A bolt cutter's jaw swings on this pivot, which passes through a front plate 8 mm thick, the 13 mm jaw and a rear plate 8 mm thick, all bored 16.0 mm. The jaw pushes on it with 79 kN, and needs 0.1 mm of side play that stays the same however hard the nut is tightened. Behind the rear plate come a washer, 2.5 mm thick with a 13 mm bore, and a thin M12 x 1.5 nut 6 mm high, tightened to 30 Nm. Only the nut can be reached with a spanner. Over head and thread end there are 50 mm of room. It works greased, outdoors, and the yearly need is 40,000.

If the nut clamped the plates, it would pinch the jaw. So this is a shoulder bolt: the shoulder lies 29.1 mm under the head, which is both plates, the jaw and 0.1 mm, and the nut pulls the washer against it.

The journal is 15.95 mm and runs in the jaw and the rear plate. Each of its two shear planes takes 39.5 kN, about 200 MPa. I use 42CrMo4, cold headed, thread rolled, hardened to 42 HRC and ground on the journals and shoulder. Under the head a 7.5 mm neck is 16.04 mm across. Pressed into the front plate, it holds the bolt while the nut is tightened, so the head can be a plain low disc, 22 mm across and 4.5 mm high. The whole bolt is 43.6 mm long.

The model, in FreeCAD:

```python
"""Jaw bolt. A shoulder bolt: its nut draws the washer tight on the shoulder, whose length sets the jaws' side play.
Its neck is pressed into the front strap, so that the round head needs no spanner."""

import FreeCAD as App
import Part
from FreeCAD import Vector

FIT, PRESS = 0.05, 0.04                         # off a running journal, on a pressed one
SIDE_PLAY, LEAD_IN = 0.1, 0.5                   # of a jaw between the straps; chamfer of the bores
JAW_T = 13
STRAP_T = 8
STACK = JAW_T + SIDE_PLAY + 2 * STRAP_T
ROUND_HEAD_D, ROUND_HEAD_H, ROUND_HEAD_EDGE = 22, 4.5, 0.8
JAW_BORE = 16
JAW_THREAD = 12
PITCH = 1.5
NUTS = {12: (18, 6, 1.5), 10: (16, 9, 2.5)}                     # ISO 8675, ISO 7719: across flats, height, bolt beyond it
WASHER_T = 2.5
JAW_JOURNALS = [(JAW_BORE + PRESS, STRAP_T - LEAD_IN), (JAW_BORE - FIT, STACK)]

ORIGIN = Vector(0, 0, 0)
DOWN = Vector(0, 0, -1)


def edges_at(shape, z):
    """The edges that lie wholly at height z."""
    return [e for e in shape.Edges if all(abs(v.Z - z) < 1e-6 for v in e.Vertexes)]


def bolt_shank(journals, thread, clamped):
    """A bolt under its head: the journals, then the thread, out through its nut."""
    (neck_d, neck_depth), (shoulder_d, shoulder_depth) = journals
    length = clamped + sum(NUTS[thread][1:])
    shank = Part.makeCylinder(thread / 2, length, ORIGIN, DOWN)
    shank = shank.makeChamfer(PITCH * 0.65, edges_at(shank, -length))
    neck = Part.makeCylinder(neck_d / 2, neck_depth, ORIGIN, DOWN)
    shoulder = Part.makeCylinder(shoulder_d / 2, shoulder_depth, ORIGIN, DOWN)
    shoulder = shoulder.makeChamfer(0.8 * LEAD_IN, edges_at(shoulder, -shoulder_depth))
    return shank.fuse(shoulder).fuse(neck).removeSplitter()


head = Part.makeCylinder(ROUND_HEAD_D / 2, ROUND_HEAD_H)
head = head.makeFillet(ROUND_HEAD_EDGE, edges_at(head, ROUND_HEAD_H))
bolt = head.fuse(bolt_shank(JAW_JOURNALS, JAW_THREAD, STACK + WASHER_T)).removeSplitter()

result = bolt
Part.show(result)
```
